Each mains converter board in a steel case needs insulation from the case and a guide for its cooling air. Datum: the board's front left corner and the case floor; u right, v back, z up, mm.
- Board: 304 × 100, underside at z 6, on 4.2 mm posts at u 5, 91, 202, 299 and v 5, 95.
- Air comes from the front. Heat sink channels start at v 0, z 8.8–36.4, 16.3 wide, centred at u 67.35 (25 W), 187.15 (6 W) and 266.65 (14 W). A transformer at u 220 and capacitors at u 121.5 also need air.
- Room: case side at u −5.9 with screws and their nuts in to u −3.2 at v −6, 19 and 34, next board at u 309, an air baffle from u 307.1 across the rest of the case, another such unit every 106 in v, lid film at z 41.3.
- Two 2.6 mm mains wires cross over the front at u 0.7, and two 4 mm DC wires at u 298.5. The mains wires are tied at the left, v 50.
- Reinforced insulation, flame-retardant. 20,000 a year.

One folded film can insulate and duct at once. I use PC V0 at 0.43 mm nominal, die-cut and hot-folded, and order it with 0.4 mm as its minimum, the least solid thickness that the safety standard accepts for reinforced insulation. A nominal 0.4 mm would leave nothing for the film's tolerance: 5% under size is 0.38 mm, which fails. From 0.43 mm, it is still 0.41 mm.

The floor runs under the whole board, with 5 mm holes round the posts. Both ends fold up to z 41.2, 0.1 mm under the lid film, so little air slips over the top.

The front folds up as a dam 0.57 mm ahead of the sinks, and reaches to 0.3 mm from the case side. Air can then pass mainly through its windows. The 25 W and 14 W sinks get windows 28 mm high, which open all their channels. The 6 W sink gets 14 mm. The transformer and capacitors have smaller windows of their own.

Two notches in the top edge pass the wires, and two 3.2 mm holes in the left wall take a cable tie. The rear stays open for the air to leave.

The part in OpenSCAD (millimetres):

```openscad
// Insulator.

$fn = 96;

WIDTH = 442.4;
COVER_T = 1;  // each is bent at a radius of its thickness
TRAY_T = 1;
SKIRT_PLAY = 0.3;  // between the cover and each side of the tray
TRAY_X = WIDTH / 2 - COVER_T - SKIRT_PLAY;
BOARD_T = 1.6;
BOARD_Z = 7;
BOARD_TOP = BOARD_Z + BOARD_T;
CONVERTER = [304, 100];
CONVERTER_AT = [-213, 22];
CONVERTER_HOLES = [for (u = [5, 91, 202, 299], v = [5, 95]) [u, v]];
OUTPUTS = [[296, 40], [296, 60]];
SINK_W = 26;
SINK_H = 30;
SINK_SPINE = 8.5;
FIN_T = 1.2;
CHANNEL_W = SINK_W - SINK_SPINE - FIN_T;
SINK_L = 100;
SHORT_L = 60;
// the middle of the face that takes the semiconductors
INPUT_SINK = [84, SINK_L / 2];
SHORT_SINK = [170.5, SHORT_L / 2];
OUTPUT_SINK = [250, SINK_L / 2];
SINKS = [[INPUT_SINK, -1], [OUTPUT_SINK, 1], [SHORT_SINK, 1]];  // with the side that the fins lie on
TRANSFORMER_AT = [220, 50];
BULK_AT = [[108, 14.5], [135, 14.5]];
FILM_T = 0.43;  // nominal thickness; the film is ordered with 0.4 as its minimum
FILM_BEND = 1;
FILM_H = 41.2;
FILM_HOLE = 5;
// margins round a converter
FILM_SIDE = 2.8;
FILM_FRONT = 1;
FILM_REAR = 4.4;
DAM_LEFT = 0.3 - (TRAY_X - TRAY_T) - CONVERTER_AT[0];  // the front wall is a dam, and reaches the side of the tray
SINK_WINDOW_H = [28, 28, 14];
DAM_WINDOWS = concat(
    [for (i = [0 : len(SINKS) - 1])
        [SINKS[i][0][0] + SINKS[i][1] * (SINK_SPINE + CHANNEL_W / 2), CHANNEL_W, SINK_WINDOW_H[i]]],
    [[TRANSFORMER_AT[0], 20, 14], [(BULK_AT[0][0] + BULK_AT[1][0]) / 2, 12, 14]]
);  // middle, width, height
DAM_Z = BOARD_TOP - TRAY_T + SINK_H / 2;
DAM_NOTCHES = [[0.7, 6, 9], [OUTPUTS[0][0] + 2.5, 12, 8]];  // for the mains and DC wires
TIE_Z = [30, 36.3];
TIE_HOLE = 3.2;

t = FILM_T;
root = FILM_T + FILM_BEND;
left = -FILM_SIDE;
right = CONVERTER[0] + FILM_SIDE;
front = -FILM_FRONT;
rear = CONVERTER[1] + FILM_REAR;
eps = 0.01;

// A block between pairs of limits, with its left and right bottom edges rounded.
module side_block(x, y, z, radius) {
    hull() {
        for (u = [x[0] + radius, x[1] - radius])
            translate([u, y[0], z[0] + radius])
                rotate([-90, 0, 0])
                    cylinder(h = y[1] - y[0], r = radius);
        translate([x[0], y[0], z[0] + radius])
            cube([x[1] - x[0], y[1] - y[0], z[1] - z[0] - radius]);
    }
}

// A block between pairs of limits, with its front bottom edge rounded.
module front_block(x, y, z, radius) {
    hull() {
        translate([x[0], y[0] + radius, z[0] + radius])
            rotate([0, 90, 0])
                cylinder(h = x[1] - x[0], r = radius);
        translate([x[0], y[0], z[0] + radius])
            cube([x[1] - x[0], y[1] - y[0], z[1] - z[0] - radius]);
        translate([x[0], y[0] + radius, z[0]])
            cube([x[1] - x[0], y[1] - y[0] - radius, z[1] - z[0]]);
    }
}

// floor and side walls
module sides() {
    difference() {
        side_block([left, right], [front + root, rear], [0, FILM_H], root);
        side_block([left + t, right - t], [front + root - eps, rear + eps], [t, FILM_H + t], FILM_BEND);
    }
}

// floor and front wall
module fold() {
    difference() {
        front_block([left + root, right - root], [front, rear], [0, FILM_H], root);
        front_block([left + root - eps, right - root + eps], [front + t, rear + t], [t, FILM_H + t], FILM_BEND);
    }
}

module dam() {
    translate([DAM_LEFT, front, root])
        cube([right - DAM_LEFT, t, FILM_H - root]);
}

module openings() {
    for (o = DAM_WINDOWS)
        translate([o[0] - o[1] / 2, front - eps, DAM_Z - o[2] / 2])
            cube([o[1], t + 2 * eps, o[2]]);
    for (o = DAM_NOTCHES)
        translate([o[0] - o[1] / 2, front - eps, FILM_H - o[2]])
            cube([o[1], t + 2 * eps, o[2] + eps]);
}

difference() {
    union() {
        sides();
        fold();
        dam();
    }

    openings();

    for (p = CONVERTER_HOLES)
        translate([p[0], p[1], -eps])
            cylinder(h = t + 2 * eps, d = FILM_HOLE);

    for (z = TIE_Z)
        translate([left - eps, CONVERTER[1] / 2, z])
            rotate([0, 90, 0])
                cylinder(h = t + 2 * eps, d = TIE_HOLE);
}
```
